Wave springs in a control arm's joint press a friction ring against the turning hub, and between them a carrier must hold that ring still. Counting z from the outer face of the joint's fixed end ring, the friction ring, 27.8 x 22.2 mm, is bonded on at z = 0; the springs, with a 28 mm shim on top, push at z = -0.5 with up to 133 N from a 28.06 mm bore, whose 3.5 mm deep wall has three slots, 2.53 mm wide, at 60, 180 and 300 degrees, straight out to 16.5 mm radius, with mouths rounded by 1.3 mm. The drag is 0.67 N·m at most, and during assembly, before the hub is on, the springs lift everything by 2.2 mm, yet the carrier must not lose its place. It works dry, in a cabin, and 600 are used a year.

Only 0.5 mm of height is free between shim and friction ring, and the springs press at separate crests. Stainless 303 is about three times as stiff as aluminium, so the thin disc keeps the friction ring flatter.

The disc is 27.9 mm across with a 22.2 mm hole, like the ring bonded to it. Three tabs, 2.5 mm wide, reach into the slots and carry the drag, which comes to them through the bond. That must hold 0.67 N·m at 12.5 mm mean radius, or 54 N: over the ring's 220 mm² about 0.24 MPa of shear, which is little for a structural adhesive. Each takes about 14 N; over 1.9 mm of lever that is about 50 MPa of plain bending at the root, which has a 1.1 mm radius.

Flat tabs would leave their slots when the springs lift the disc by 2.2 mm. So each one turns down by 2.7 mm, outside a 30.4 mm circle that clears shim and springs, and still stands about 1 mm in its slot.

The piece is turned as a cup on a short slug, which holds it while the tabs are milled, and is then parted off.

The model, in FreeCAD:

```python
"""Drag carrier. Its tabs take the drag, 14 N each at most, which the washer (the friction ring) passes on through its bond.

z = 0 is the disc's face on the shim, which is z = -0.5 in the brief; +z points to the hub in both.
"""

import math
import FreeCAD as App
import Part
from FreeCAD import Vector

WASHER_ID = 22.2
CARRIER_OD, CARRIER = 27.9, 0.5  # it lies flush in the fixed end ring, and shuts the springs in
TAB_REACH = 16.5
TAB_WIDTH = 2.5
TAB_ANGLES = (60, 180, 300)
TAB_ROOT = 1.1
TAB_CORNER = 0.3
LUG_BORE, LUG = 30.4, 2.7  # the tabs reach down round shim and springs, and stand 1 mm in their slots or more while the springs are free

Z = Vector(0, 0, 1)


def tabbed(diameter, tab, blend):
    """A disc with a tab at each of the carrier's angles, blended in at its root."""
    disc = Part.makeCylinder(diameter / 2, LUG + CARRIER, Vector(0, 0, -LUG))
    disc = disc.rotated(Vector(), Z, TAB_ANGLES[0])  # the seam lies inside a tab
    body = disc.multiFuse([tab.rotated(Vector(), Z, angle) for angle in TAB_ANGLES]).removeSplitter()
    roots = [e for e in body.Edges if abs(math.hypot(e.CenterOfMass.x, e.CenterOfMass.y) - diameter / 2) < 0.01]
    return body.makeFillet(blend, roots)


def carrier_blank():
    tab = Part.makeBox(TAB_REACH, TAB_WIDTH, LUG + CARRIER, Vector(0, -TAB_WIDTH / 2, -LUG))
    corners = [e for e in tab.Edges if abs(e.CenterOfMass.x - TAB_REACH) < 0.01 and abs(e.CenterOfMass.y) > 0.01
               and abs(e.Length - LUG - CARRIER) < 0.01]
    return tabbed(CARRIER_OD, tab.makeFillet(TAB_CORNER, corners), TAB_ROOT)


carrier = carrier_blank()
carrier = carrier.cut(Part.makeCylinder(LUG_BORE / 2, LUG, Vector(0, 0, -LUG)))
carrier = carrier.cut(Part.makeCylinder(WASHER_ID / 2, LUG + 2 * CARRIER, Vector(0, 0, -LUG)))

result = carrier
Part.show(result)
```
